Springs, 12.7 mm across and 6.4 mm high, that are pushed off a track round the outside of a vibratory bowl fall into a pan, which needs an outer wall from 303° round to 36° (counter-clockwise from above). The track's outside is at 199 mm radius, and the whole machine must stay within 250 mm of the axis. Heights count from the pan floor's underside at its highest point, at the outer wall at 349°: the floor falls 2.7° from there toward the opposite side, and the low lip that the springs tip over is at 30 to 32.5 mm. Even two springs stuck together must drop through; the pan overhangs and shakes at about 130 Hz, so weight out here counts, and 300 a year are wanted.

The wall must stand far enough out for a stacked pair to fall past the track, and no further, because it overhangs. It is a strip of 2 mm 304, laser cut and rolled to 222 mm inside radius.

- **Gap:** 222 − 199 = 23 mm. Two stacked springs measure 12.7 × 12.8 mm, or 18 mm across the corners, so they drop through whichever way they turn. The outside, at 224 mm, leaves 26 mm to the room's limit.
- **Upper edge:** it is level at 37.5 mm, which is 5 to 7 mm above the lip, to stop springs that are pushed outward. Another 10 mm would add 362 × 10 × 2 mm of steel, about 57 g, at the worst radius.
- **Lower edge:** it is cut to the floor's slope, flush with its underside, so the strip grows from 37.5 mm to about 41 mm high at the ends.

The model, in FreeCAD:

```python
"""Pan wall."""

import math
import FreeCAD as App
import Part
from FreeCAD import Vector

SHEET_T = 2
WALL_Z = 235
PAN_R, PAN_Z, PAN_TOP_Z, PAN_FALL, PAN_HIGH_ANGLE = 224, 258, 295.5, 2.7, -11
PAN_IN = PAN_R - SHEET_T
PAN_FRONT_ANGLE = -57
PAN_BACK_ANGLE = 36


def sin(angle):
    return math.sin(math.radians(angle))


def cos(angle):
    return math.cos(math.radians(angle))


def polar(radius, angle):
    return Vector(radius * cos(angle), radius * sin(angle), 0)


def sector(inner, outer, start, end):
    """Part of a ring, counter-clockwise from start to end."""
    middle = (start + end) / 2
    edges = [
        Part.Arc(polar(outer, start), polar(outer, middle), polar(outer, end)).toShape(),
        Part.LineSegment(polar(outer, end), polar(inner, end)).toShape(),
        Part.Arc(polar(inner, end), polar(inner, middle), polar(inner, start)).toShape(),
        Part.LineSegment(polar(inner, start), polar(outer, start)).toShape(),
    ]
    return Part.Face(Part.Wire(edges))


def pos(x, y, z):
    return App.Placement(Vector(x, y, z), App.Rotation())


def rot(axis, angle):
    return App.Placement(Vector(0, 0, 0), App.Rotation(axis, angle))


X, Y, Z = Vector(1, 0, 0), Vector(0, 1, 0), Vector(0, 0, 1)

PAN = rot(Z, PAN_HIGH_ANGLE) * pos(PAN_IN, 0, PAN_Z) * rot(Y, -PAN_FALL) * pos(-PAN_IN, 0, 0) * rot(Z, -PAN_HIGH_ANGLE)

profile = sector(PAN_IN, PAN_R, PAN_FRONT_ANGLE, PAN_BACK_ANGLE)
profile.translate(Vector(0, 0, PAN_TOP_Z - PAN_Z))
wall = profile.extrude(Vector(0, 0, WALL_Z - PAN_TOP_Z))

# Keep what stands above the sloping pan
above = Part.makeBox(4 * PAN_R, 4 * PAN_R, PAN_R, Vector(-2 * PAN_R, -2 * PAN_R, 0))
above = above.transformed((pos(0, 0, -PAN_Z) * PAN).toMatrix())

result = wall.common(above)
Part.show(result)
```
